- Strengthens the edge of an air hole in the cloth wall of an inflated hull.
- The hole is Ø100, cut plain in 0.25 mm coated polyester. Its centre is the datum.
- The wall is a cylinder of 800 mm inside radius. The part lies on the inside.
- A second hole of the same size, strengthened alike, is centred 180 mm away along the hull.
- The wall pulls round the hull with up to 320 N per metre of length.
- Air must pass through the full hole.
- Used indoors, where cloth must be flame-retardant; the skin is rolled up after every show.
- Quantity: 40 a year.

The hole cuts 320 N/m × 0.1 m = 32 N out of the wall's pull, and 16 N has to pass on each side of it. A second layer of cloth there is enough, so the ring is the same 0.25 mm coated polyester as the wall. It rolls up with the skin and sews with the same needle and thread.

It is laser-cut flat. The wall curves one way only, so a flat ring lies on it without pleats.

The bore is Ø100, flush with the hole, and the outside is Ø160. That gives a band 30 mm wide, with room for stitching near both edges. Two neighbouring rings stay 20 mm apart and need no overlap.

CAD program (FreeCAD, mm):

```python
"""Port ring."""

import FreeCAD as App
import Part
from FreeCAD import Vector

CLOTH = 0.25  # flame-retardant polyurethane-coated polyester, 125 g/m2
HULL_R = 800
PORT_D = 100
RING_D = 160


def patch(outline, inner_r, thickness):
    """A patch that lies on the barrel, about X, with its middle on Z."""
    base = Vector(0, 0, -HULL_R)
    barrel = Part.makeCylinder(inner_r + thickness, 2 * HULL_R, base)
    barrel = barrel.cut(Part.makeCylinder(inner_r, 2 * HULL_R, base))
    # turned this way, the barrel's seam is at the bottom, clear of the patch
    barrel.rotate(Vector(0, 0, 0), Vector(0, 1, 0), 90)
    return outline.extrude(Vector(0, 0, 2 * HULL_R)).common(barrel)


def disc(radius):
    return Part.Face(Part.Wire(Part.makeCircle(radius)))


ring = disc(RING_D / 2).cut(disc(PORT_D / 2)).Faces[0]

result = patch(ring, HULL_R - CLOTH, CLOTH)
Part.show(result)
```
